The top front of our weight tower needs a face that closes it and carries the brand plate at eye level. It bears no load beyond a hand leaning on it, but it is wiped with disinfectant every day and must look good for years.

Use the middle of its front surface as datum.

- Two steel brackets hold it from behind. Their M6 threads are 166 mm to each side, 29 mm above and below the datum. There the front surface lies 16 mm back and is turned 11°.
- The brand plate is thin aluminium, 325 × 82 mm with half-round ends, curved to 870 mm radius and stuck on at the centre.
- The top cover's underside is an arch of 2,700 mm radius, 90 mm above the datum at its crown.
- The uprights' rounded fronts, 30 mm in radius, are centred 310 mm to each side and 85 mm back. Cover the gap between them without touching them.

We build 400 towers a year.

Daily disinfectant and a visible surface point to stainless steel 304, polished, with no coating to chip. A 2 mm sheet is laser cut flat and rolled to one radius, so it needs no forming tool.

The brackets and the brand plate both call for 870 mm at the front surface. Between the brackets, the bow also stiffens the sheet against a leaning hand. It does not help the free ends. There, 200 N about 80 mm outside a bracket puts 16,000 Nmm on a section 167 mm high. In 1.5 mm sheet that is about 255 MPa, and 304 yields at about 210 MPa, so it would stay bent. The sheet is therefore 2 mm thick, which brings the stress down to about 145 MPa. The added 0.5 mm lies at the back, so the brackets' designer is asked to set them 0.5 mm further back than for 1.5 mm sheet.

The sheet spans 39° of arc, about 581 mm across. Its ends lie in front of the uprights' rounds, with about 9 mm between, so the gap is covered without rubbing.

The top edge follows the cover's 2,700 mm arch with 0.5 mm clearance. The bottom edge mirrors it. The face is 179 mm high in the middle and about 148 mm at the ends. Square corners at eye level could cut a hand that wipes the face, so all four are rounded to 5 mm and all edges are deburred.

Four 7 mm holes take M6 screws and leave room for small errors in the welded brackets. They lie outside the brand plate's rounded ends, so the plate can stay on when the header is removed.

CAD program (FreeCAD, mm):

```python
"""Header."""

import math

import FreeCAD as App
import Part
from FreeCAD import Vector

HEADER_R = 870
HEADER_ARC = 39
HEADER_T = 2
HEADER_H = 180
HEADER_CORNER = 5  # spares the hand that wipes it; deburr all edges too
HEADER_SCREW_ARC = 11
HEADER_SCREW_PITCH = 58
ARCH_R = 2700


def on_arc(radius, angle):
    """A point in XY on an arc about the header's centre, angle from the middle."""
    a = math.radians(angle)
    return Vector(radius * math.sin(a), HEADER_R - radius * math.cos(a), 0)


def strip(radius, arc, thickness, width):
    """Sheet bent to an outer radius, as wide as width about z = 0."""
    inner = radius - thickness
    a, b, c = [on_arc(radius, t) for t in (-arc / 2, 0, arc / 2)]
    d, e, f = [on_arc(inner, t) for t in (arc / 2, 0, -arc / 2)]
    outline = Part.Wire([
        Part.Arc(a, b, c).toShape(),
        Part.LineSegment(c, d).toShape(),
        Part.Arc(d, e, f).toShape(),
        Part.LineSegment(f, a).toShape(),
    ])
    outline.translate(Vector(0, 0, -width / 2))
    return Part.Face(outline).extrude(Vector(0, 0, width))


part = strip(HEADER_R, HEADER_ARC, HEADER_T, 2 * HEADER_H)

# the two arches meet in a point at either side, beyond the ends of the sheet
arch_x = math.sqrt((ARCH_R - 0.5) ** 2 - (ARCH_R - HEADER_H / 2) ** 2)
left = Vector(-arch_x, -HEADER_H, 0)
right = Vector(arch_x, -HEADER_H, 0)
arches = Part.Wire([
    Part.Arc(left, Vector(0, -HEADER_H, HEADER_H / 2 - 0.5), right).toShape(),
    Part.Arc(right, Vector(0, -HEADER_H, -HEADER_H / 2 + 0.5), left).toShape(),
])
part = part.common(Part.Face(arches).extrude(Vector(0, 2 * HEADER_H, 0)))

ends = [f for f in part.Faces if isinstance(f.Surface, Part.Plane)]  # the flat faces are the two ends
corners = [e for f in ends for e in f.Edges if e.Length < 2 * HEADER_T]
part = part.makeFillet(HEADER_CORNER, corners)

for s in (-1, 1):
    for t in (-1, 1):
        screw = Part.makeCylinder(
            3.5,
            3 * HEADER_T,
            Vector(0, -HEADER_T, t * HEADER_SCREW_PITCH / 2),
            Vector(0, 1, 0),
        )
        screw.rotate(Vector(0, HEADER_R, 0), Vector(0, 0, 1), s * HEADER_SCREW_ARC)
        part = part.cut(screw)

result = part
Part.show(result)
```
